Wheel-side half of a gearbox housing; 60,000 a year. Datum: the output axis at the joint between the halves, x away from the motor, z towards the wheel.

- A 2 mm wall lies at z 10. It has an 8 mm hole on the axis, a 4.5 mm locating hole at x -11, M3 holes at (-20.5, ±8.75) and an 8 x 4.5 slot centred at x -32.25.
- The output shaft, 5.6 mm, runs here at 220 rpm under 5.6 N (13 N stalled). Its shoulder ends at z 8.55; its gear is 18.3 mm across.
- A fixed 2 mm pin at x -11.25 ends at z 10.9.
- The motor lies along x, 20.1 mm round and 15.1 over flats, its front at x -26.6, with a nose 6.1 mm across and 1.6 mm long. A strap with a 3.4 mm wide window holds it, pulling on a face at x -30.5.
- The other half brings 2 mm tapping screws at (-23.4, ±5.2) and 1.6 mm pegs at (8.2, ±8.4).

Bearing, gear room and motor cradle all open towards the joint, so this is one ABS moulding with 1.3 mm walls and 0.6° of draft.

A 1.3 mm wall is a short bearing. A collar 7.6 mm across carries the bore on into the frame's hole and makes it 2.9 mm long, of which 2.6 mm bear: 5.6/(5.6 x 2.6) = 0.38 MPa running and 0.9 MPa stalled, which needs no bush. The bore follows the shaft's taper with 0.15 mm of play. The 4 mm locating peg stands over the gear pin and deepens its press seat to 2.2 mm, at 0.02 mm of grip.

The rear wall, 11 mm behind the axis, leaves about 0.5 mm round the gear. In the cradle the motor has 0.1 mm a side, but two ribs grip its flat by 0.02 mm, so it can't rock. The strap's hook stands out into the wall's slot. Pilot holes, 1.5 mm at their floor, take the tapping screws.

The part in CadQuery (millimetres):

```python
"""Outer case. The half that lies against the frame's wall."""

from math import copysign, radians, tan
import cadquery as cq

DRAFT = 0.6  # mouldings, degrees
LEAN = tan(radians(DRAFT))
LEAD_IN = 0.3
ROOT_R = 0.4  # inside corners of mouldings
CASE_OUT = 10
CASE_IN = 8.8
CASE_W = 22.5
CASE_FRONT = -26.5
CASE_REAR = 11
CASE_R = 4.5
CASE_WALL = 1.3
MOUNT_X = -20.5
MOUNT_PITCH = 17.5
MOUNT_HOLE = 3.1
MOUNT_BOSS = 5.2
PEG_X, PEG_D, PEG_H = -11, 4, 1.8
COLLAR_D, COLLAR_H = 7.6, 1.6
LUG_END, LUG_W, LUG_T = 16.3, 5.2, 3
LUG_HOLE_X, LUG_HOLE = 13.7, 2.6
NECK_END = -38.5
NECK_D = 23
CHEEK_END, CHEEK_W = -44.5, 10
HOOK_FACE, HOOK_L, HOOK_W, HOOK_H, HOOK_RAMP = -30.5, 4.2, 3, 2.3, 1.2
TIE_AT = (-23.4, 5.2)  # the two housing screws
TIE_BOSS = 4.2
TIE_PILOT = 1.5
CORNER_AT, CORNER_CORE = (-24.2, 8.9), 1.8  # cored front corners
DOWEL_AT = (8.2, 8.4)  # moulded pegs between the halves
DOWEL_D = 1.6
DOWEL_BOSS = 3.6
CRADLE_PLAY = 0.2  # round the motor's can; the halves close on its nose and on two ribs each
CRADLE_RIB_Y, CRADLE_RIB_W, CRADLE_GRIP = 4, 1, 0.02
SHAFT_PLAY = 0.15  # the output shaft in the housing
PIN_X = -11.25  # sets the centre distance between the gears on the pin and those on the output axis
PIN_D, PIN_L, PIN_Z = 2, 18, -7.1
PIN_GRIP = 0.02
OUTPUT_Z = (5.4, 8.3)
SHAFT_D = 5.4
SHAFT_OUT = 9
SHAFT_ENDS = (-CASE_IN - SHAFT_OUT, CASE_OUT + SHAFT_OUT)
MOTOR_D, MOTOR_FLATS = 20.1, 15.1
NOSE_D = 6.1


def both(x, y):
    return [(x, y), (x, -y)]


def case_outline(inset):
    return (
        cq.Sketch()
        .push([((CASE_FRONT + CASE_REAR) / 2, 0)])
        .rect(CASE_REAR - CASE_FRONT - 2 * inset, CASE_W - 2 * inset)
        .reset()
        .vertices(">X")
        .fillet(CASE_R - inset)
        .reset()
    )


def posts(at, d, z0, z1):
    """A pair of drafted round bosses or core pins, d across at the tip z1 and wider at the root z0."""
    height = abs(z1 - z0)
    post = cq.Solid.makeCone(
        d / 2 + height * LEAN, d / 2, height, cq.Vector(0, 0, z0), cq.Vector(0, 0, copysign(1, z1 - z0))
    )
    return cq.Workplane().pushPoints(both(*at)).eachpoint(lambda loc: post.moved(loc))


def gear_room(depth):
    """The room for the gears in a housing half, less the bosses that stand in it."""
    floor = depth - CASE_WALL
    room = (
        cq.Workplane()
        .placeSketch(case_outline(CASE_WALL))
        .extrude(floor, taper=DRAFT)
        .faces(">Z")
        .edges()
        .fillet(ROOT_R)
    )
    for at, d in [((MOUNT_X, MOUNT_PITCH / 2), MOUNT_BOSS), (TIE_AT, TIE_BOSS), (CORNER_AT, DOWEL_BOSS + 1), (DOWEL_AT, DOWEL_BOSS)]:
        room = room.cut(posts(at, d, floor, 0))
    return cq.Workplane(obj=max(room.solids().vals(), key=lambda solid: solid.Volume()))


def neck():
    """Half of the motor's cradle, with its cheek and the strap's hook."""
    # A circle with two flats that face up and down
    section = (
        cq.Sketch()
        .circle((MOTOR_D + CRADLE_PLAY) / 2)
        .rect(MOTOR_D + CRADLE_PLAY + 1, MOTOR_FLATS + CRADLE_PLAY, mode="i")
    )
    room = (
        cq.Workplane("YZ", origin=(CASE_FRONT + 1, 0, 0))
        .placeSketch(section)
        .extrude(CHEEK_END - CASE_FRONT - 2)
    )
    cheek_z = (MOTOR_FLATS + CRADLE_PLAY) / 2
    cheek = (
        cq.Workplane(origin=(NECK_END, 0, cheek_z))
        .box(2 * (NECK_END - CHEEK_END), CHEEK_W, CASE_IN - cheek_z, centered=(True, True, False))
        .edges("|Z")
        .fillet(2)
    )
    # Two ribs bear on the motor's flat, so that it can't rock and lift its pinion out of mesh
    ribs = (
        cq.Workplane(origin=(0, 0, MOTOR_FLATS / 2 - CRADLE_GRIP))
        .pushPoints(both((CASE_FRONT + CHEEK_END) / 2, CRADLE_RIB_Y))
        .slot2D(CASE_FRONT - CHEEK_END - 4, CRADLE_RIB_W)
        .extrude(CRADLE_PLAY)
    )
    hook = (
        cq.Workplane("XZ")
        .polyline([
            (HOOK_FACE - HOOK_L, CASE_IN),
            (HOOK_FACE, CASE_IN),
            (HOOK_FACE, CASE_IN + HOOK_H),
            (HOOK_FACE - HOOK_L + HOOK_RAMP, CASE_IN + HOOK_H),
        ])
        .close()
        .extrude(HOOK_W / 2, both=True)
    )
    # The face that the motor bears on leans with the core
    seat = (
        cq.Workplane("XZ")
        .polyline([
            (CASE_FRONT, 0),
            (CASE_FRONT + 0.5, 0),
            (CASE_FRONT + 0.5, CASE_IN),
            (CASE_FRONT - CASE_IN * LEAN, CASE_IN),
        ])
        .close()
        .extrude(NECK_D / 2, both=True)
        .intersect(room)
    )
    return (
        cq.Workplane(origin=((NECK_END + CASE_FRONT + 1) / 2, 0, 0))
        .rect(CASE_FRONT + 1 - NECK_END, CASE_W)
        .extrude(CASE_IN, taper=DRAFT)
        .intersect(cq.Workplane("YZ").circle(NECK_D / 2).extrude(CHEEK_END))
        .union(cheek)
        .cut(room)
        .union(ribs)
        .union(hook)
        .union(seat)
    )


def case_half(depth):
    """What both housing halves share; the seam lies on z = 0 and the outer face on z = depth."""
    lug = (
        cq.Workplane(origin=(CASE_REAR, 0, 0))
        .box(2 * (LUG_END - CASE_REAR), LUG_W, LUG_T / 2, centered=(True, True, False))
        .edges("|Z")
        .fillet(1.2)
    )
    nose = (
        cq.Workplane("YZ", origin=(CASE_FRONT, 0, 0))
        .circle(NOSE_D / 2)
        .extrude(CASE_WALL + 0.5, both=True)
    )
    return (
        cq.Workplane()
        .placeSketch(case_outline(0))
        .extrude(depth, taper=DRAFT)
        .faces(">Z")
        .edges()
        .fillet(0.4)
        .union(neck())
        .union(lug)
        .cut(gear_room(depth))
        .cut(cq.Workplane(origin=(LUG_HOLE_X, 0, 0)).cylinder(LUG_T, LUG_HOLE / 2))
        .cut(posts((MOUNT_X, MOUNT_PITCH / 2), MOUNT_HOLE, 0, depth))
        .cut(posts(CORNER_AT, CORNER_CORE, 0, depth - 2 * CASE_WALL))
        .cut(nose)
    )


def shaft_d(z):
    """The output shaft's diameter at z; with its draft it grows from each end towards the gear."""
    return SHAFT_D + 2 * LEAN * (SHAFT_ENDS[1] - z if z > OUTPUT_Z[0] else z - SHAFT_ENDS[0])


def bore(mouth, end, d_mouth, d_end=None):
    """A bore along z that one core pin forms: it has a lead-in at its mouth, and never widens towards its end."""
    r, throat = d_mouth / 2, mouth + copysign(LEAD_IN, end - mouth)
    return (
        cq.Workplane("XZ")
        .polyline([(0, mouth), (r + LEAD_IN, mouth), (r, throat), ((d_end or d_mouth) / 2, end), (0, end)])
        .close()
        .revolve(360, (0, 0, 0), (0, 1, 0))
    )


def shaft_bore(mouth, end):
    """A running bore that follows the output shaft's taper."""
    throat = mouth + copysign(LEAD_IN, end - mouth)
    return bore(mouth, end, shaft_d(throat) + SHAFT_PLAY, shaft_d(end) + SHAFT_PLAY)


floor, collar = CASE_OUT - CASE_WALL, CASE_OUT + COLLAR_H
result = (
    case_half(CASE_OUT)
    .union(cq.Workplane(obj=cq.Solid.makeCone(COLLAR_D / 2, COLLAR_D / 2 - 0.1, COLLAR_H, cq.Vector(0, 0, CASE_OUT))))
    .union(cq.Workplane(origin=(PEG_X, 0, CASE_OUT)).circle(PEG_D / 2).extrude(PEG_H))
    .faces(">Z")
    .edges()
    .chamfer(LEAD_IN)
    .cut(shaft_bore(floor, collar))
    .cut(bore(floor, PIN_Z + PIN_L, PIN_D - PIN_GRIP).translate((PIN_X, 0, 0)))
    .cut(posts(TIE_AT, TIE_PILOT, 0, floor - 1))
    .cut(posts(DOWEL_AT, DOWEL_D, 0, floor - 1))
)
```
